Upper deck of a cargo drone's frame, 120 a year, sheltered under shells. Datum: centre of its top face, x left, y aft, mm.

- Shell outline: (±33,−375) (±104,−363) (±135,−340) (±146,−260) (±156,−80) (±160,35) (±161,160) (±160,336) (±90,385).
- Cylinder, 172 diameter with 2 mm bands: along y, axis 45.5 above, y −136 to 360. It sinks through.
- Arm roots: M4 at 140 and 175 along each diagonal, 17.5 either side. Each pushes inward with 1.7 kN.
- Other M4: (±101,−35) (±101,160) (±116.4,±11) (0,−164) (0,−140) (0,−240) (−66,345) (0,−312). At (±65,365) threads are needed from above.
- M3: (±118,208) (±118,344).
- Fans, 80 square, holes 71.5 apart: (±68,−195) (±68,−275).
- Webs below, tabs 0.8 x 20: x ±150, y ±60. Ribs below, tabs 1.5 x 6: (±119,−182) (±119,−302) (±84,202) (±84,322).
- Front pin heads, 12 diameter: (±155,−173).
- Grommets: 20 at (±118,190); 16 at (±130,−54) (±136,80); 10 at (±10,−213) (0,−193) (0,−268).
- Canopy hook: 50 wide, y −348.

The deck has to carry 1.7 kN from each arm in its own plane while a cylinder passes through its middle. I cut it from 1.5 mm 7075 sheet by laser, since every feature is a plain through-cut, and anodise it. Four M4 screws share an arm's push: 1,700 / (4 x 4 x 1.5) = 71 MPa on the hole walls.

The bay is 156 mm wide. At deck level the banded cylinder is 151 mm wide, so it drops in with 2.7 mm a side. Between the arm roots, windows and holes leave at least about 33 mm of plate beside the bay to carry the load fore and aft.

The fan openings are 76 mm, which leaves 4 mm between neighbours. Slots for the webs' and ribs' tabs have 0.25 mm of play a side, so these parts locate themselves. The two holes at the tail are 6 mm, for rivet nuts, because the sheet is too thin to tap. Rounded windows take out metal between the fixings.

The part in CadQuery (millimetres):

```python
"""Upper plate. x and y as in the brief, z up from the underside: the top face, the brief's datum, lies at z = 1.5."""

import math
import cadquery as cq

ARM_Z = 390
HEADINGS = (-45, 45, 135, -135)  # front left, rear left, rear right, front right
CLEAR = {3: 3.4, 4: 4.5, 5: 5.5}
PLATE_T = 1.5
FORK_H = 42
FLOOR = ARM_Z - FORK_H / 2 - PLATE_T  # underside of the lower plate
TANK_BAY = (78, -134, 360)  # half width, front and rear of the opening for the cylinder
RIVET_NUT_HOLE = 6
TAB_PLAY = 0.25
PANEL_X = 150
PANEL_T = 0.8
PANEL_TAB = 20
PANEL_TAB_Y = 60
GUSSET_TAB = 6
GUSSET_TABS = (8, 30, 150)
GUSSETS = [(s * x, y) for x, y in ((119, -152), (84, 172)) for s in (1, -1)]  # roots under nose and tail
ROWS = [(-390, 129, 476, 98), (-340, 135, 480, 98), (-260, 146, 480, 98), (-170, 151, 482, 98), (-80, 156, 485, 98), (35, 160, 491, 98),
        (160, 161, 500, 98), (215, 161, 500, 98), (280, 161, 500, 84), (330, 160, 500, 56), (390, 158, 500, 20)]
PLAN = [(33, -375), (104, -363), (150, -329), (175, -300), (175, 326), (90, 385)]  # facets of nose and tail
POST_X = 65
POST_SCREW_Y = 365
HOOK_W = 50
HOOK_Y = -348
PIN_R = 232
PIN_Y = 13
PIN_HEAD = 12
FORK_BOLT_X = (-92, -57)
FORK_BOLT_Y = 17.5
SKID_X = 310
GRIP_D = 40
SKID_Z = GRIP_D / 2
LEAN = 26
LEG_T = 20
TENON_SCREW = 29
LEG_SCREW_Y = 11
KNEE_Z = FLOOR - LEG_T / 2
TANK_Y = (-73, 297)
DOME = 63
NECK_L = 24
VALVE_Y = TANK_Y[0] - DOME - NECK_L
NECK_Y = VALVE_Y + 10
CRADLE_SCREWS = [(0, NECK_Y - 14), (0, NECK_Y + 10)]
COIL_AT = 33
SADDLE_Y = (-35, 160)
STRAP_X = 101
STACK_X = 75
STACK_Y = -235
STACK_W = 106
FITTING_H = 12
HOSE_X = STACK_X - STACK_W / 2 - FITTING_H
FAN = 80
FAN_HOLES = 71.5
FAN_SHIFT = -7
PACK_X = 118
PACK_Y = 276
TRAY_EAR = 68
SNIFFER_AT = (0, -312)
AERIALS = [(0, -240), (-66, 345)]
DECK_HOLES = {"pack": (PACK_X, 190), "loom": (130, -54), "lights": (136, 80), "purge": (HOSE_X, -213)}  # on both sides
PIPE_HOLE, FAN_HOLE, LARGE_GROMMET, LOOM_GROMMET, SMALL_GROMMET = (0, VALVE_Y - COIL_AT), (0, -268), 20, 16, 10


def sin(a):
    return math.sin(math.radians(a))


def cos(a):
    return math.cos(math.radians(a))


def tan(a):
    return math.tan(math.radians(a))


def polar(r, a):
    return r * cos(a), r * sin(a)


def both(half):
    """A closed outline from its left half (positive x)."""
    return [*half, *[(-x, y) for x, y in reversed(half)]]


def paired(points):
    return [(s * x, y) for x, y in points for s in (1, -1)]


def between(rows, at):
    """The row at a place, on curves through the rows that never overshoot them."""
    rates = [[(v - u) / (b[0] - a[0]) for u, v in zip(a, b)] for a, b in zip(rows, rows[1:])]
    slopes = [rates[0], *([2 * p * q / (p + q) if p * q > 0 else 0 for p, q in zip(a, b)] for a, b in zip(rates, rates[1:])), rates[-1]]
    k = min(max(sum(r[0] <= at for r in rows) - 1, 0), len(rows) - 2)
    h = rows[k + 1][0] - rows[k][0]
    t = (at - rows[k][0]) / h
    return [(1 + 2 * t) * (1 - t) ** 2 * a + t * (1 - t) ** 2 * h * p + t * t * (3 - 2 * t) * b + t * t * (t - 1) * h * q
            for a, b, p, q in zip(rows[k], rows[k + 1], slopes[k], slopes[k + 1])][1:]


def flank_x(y):
    return between(ROWS, y)[0]


def nose_y(x):
    """Where the nose's corner facet lies at a half width."""
    (x0, y0), (x1, y1) = PLAN[1:3]
    return y0 + (x - x0) * (y1 - y0) / (x1 - x0)


def nose_corner():
    """Half width at which the nose's corner facet meets the flank."""
    x = PLAN[1][0]
    for _ in range(8):
        x = flank_x(nose_y(x + 1))
    return x


def hand(k):
    return -1 if abs(HEADINGS[k]) < 90 else 1


def spot(k, x, y):
    """The arm roots of the left side are those of the right, turned over."""
    a, x, y = HEADINGS[k], PIN_R + x, hand(k) * y
    return x * cos(a) - y * sin(a), x * sin(a) + y * cos(a)


FORK_BOLTS = [(x, s * FORK_BOLT_Y) for x in FORK_BOLT_X for s in (1, -1)]
FRAME_BOLTS = [spot(k, x, y) for k in range(4) for x, y in FORK_BOLTS]
FORK_WINDOW, FORK_WINDOWS = 28, [polar(PIN_R + sum(FORK_BOLT_X) / 2, h) for h in HEADINGS]
FOLD_PINS = [spot(k, 0, PIN_Y) for k in range(4)]
STRAP_BOLTS = paired([(STRAP_X, y) for y in SADDLE_Y])
KNEE_X = SKID_X - (KNEE_Z - SKID_Z) * tan(LEAN)
KNEE_BOLTS = paired([(KNEE_X - TENON_SCREW, y) for y in (-LEG_SCREW_Y, LEG_SCREW_Y)])
FAN_PLACES = [(s * (STACK_X + FAN_SHIFT), STACK_Y + y) for s in (1, -1) for y in (FAN / 2, -FAN / 2)]
FAN_SCREWS = [(x + u * FAN_HOLES / 2, y + v * FAN_HOLES / 2) for x, y in FAN_PLACES for u in (1, -1) for v in (1, -1)]
TRAY_SCREWS = paired([(PACK_X, PACK_Y - TRAY_EAR), (PACK_X, PACK_Y + TRAY_EAR)])
POST_SCREWS = paired([(POST_X, POST_SCREW_Y)])
LARGE_HOLES, LOOM_HOLES = paired([DECK_HOLES["pack"]]), paired([DECK_HOLES["loom"], DECK_HOLES["lights"]])
SMALL_HOLES = [*paired([DECK_HOLES["purge"]]), PIPE_HOLE, FAN_HOLE]
PANEL_SLOTS = paired([(PANEL_X, -PANEL_TAB_Y), (PANEL_X, PANEL_TAB_Y)])


def gusset_tabs(tabs):
    return [(x, root + math.copysign(along, root)) for x, root in GUSSETS for along in tabs]


def window(places, width, length, r):
    return cq.Workplane("XY").pushPoints(places).rect(width, length).extrude(PLATE_T).edges("|Z").fillet(r)


corner = (nose_corner(), nose_y(nose_corner()))
plate = (
    cq.Workplane("XY", origin=(0, 0, PLATE_T))
    .polyline(both([*PLAN[:2], corner, *[(flank_x(y), y) for y in (-260, -80, 35, 160, 336)], PLAN[-1]]))
    .close()
    .extrude(-PLATE_T)
)

half, front, rear = TANK_BAY
bay = (
    cq.Workplane("XY")
    .polyline(both([(half, front), (half, rear - 35), (half - 40, rear)]))
    .close()
    .extrude(PLATE_T)
    .edges("|Z")
    .fillet(8)
)
plate = plate.cut(bay).cut(window([(0, HOOK_Y + 7)], HOOK_W + 2, 14, 1))

for x0, x1, y0, y1 in [(90, 148, 218, 262), (90, 148, 290, 334), (88, 102, -20, 72), (88, 116, -76, -55), (136, 152, 190, 212),
                       (108, 142, 34, 66), (112, 136, 144, 172)]:
    plate = plate.cut(window(paired([((x0 + x1) / 2, (y0 + y1) / 2)]), x1 - x0, y1 - y0, 5))

plate = (
    plate
    .pushPoints(FORK_WINDOWS).hole(FORK_WINDOW)
    .pushPoints(FAN_PLACES).hole(FAN - 4)
    .pushPoints(FRAME_BOLTS + STRAP_BOLTS + KNEE_BOLTS + FAN_SCREWS + CRADLE_SCREWS + AERIALS + [SNIFFER_AT]).hole(CLEAR[4])
    .pushPoints(POST_SCREWS).hole(RIVET_NUT_HOLE)
    .pushPoints(TRAY_SCREWS).hole(CLEAR[3])
    .pushPoints([FOLD_PINS[0], FOLD_PINS[3]]).hole(PIN_HEAD + 2)  # notches round the heads of the front fold pins
    .pushPoints(LARGE_HOLES).hole(LARGE_GROMMET)
    .pushPoints(LOOM_HOLES).hole(LOOM_GROMMET)
    .pushPoints(SMALL_HOLES).hole(SMALL_GROMMET)
    .pushPoints(PANEL_SLOTS).rect(PANEL_T + 2 * TAB_PLAY, PANEL_TAB + 2 * TAB_PLAY).cutBlind(-PLATE_T)
    .pushPoints(gusset_tabs(GUSSET_TABS[1:])).rect(PLATE_T + 2 * TAB_PLAY, GUSSET_TAB + 2 * TAB_PLAY).cutBlind(-PLATE_T)
)

result = plate
```
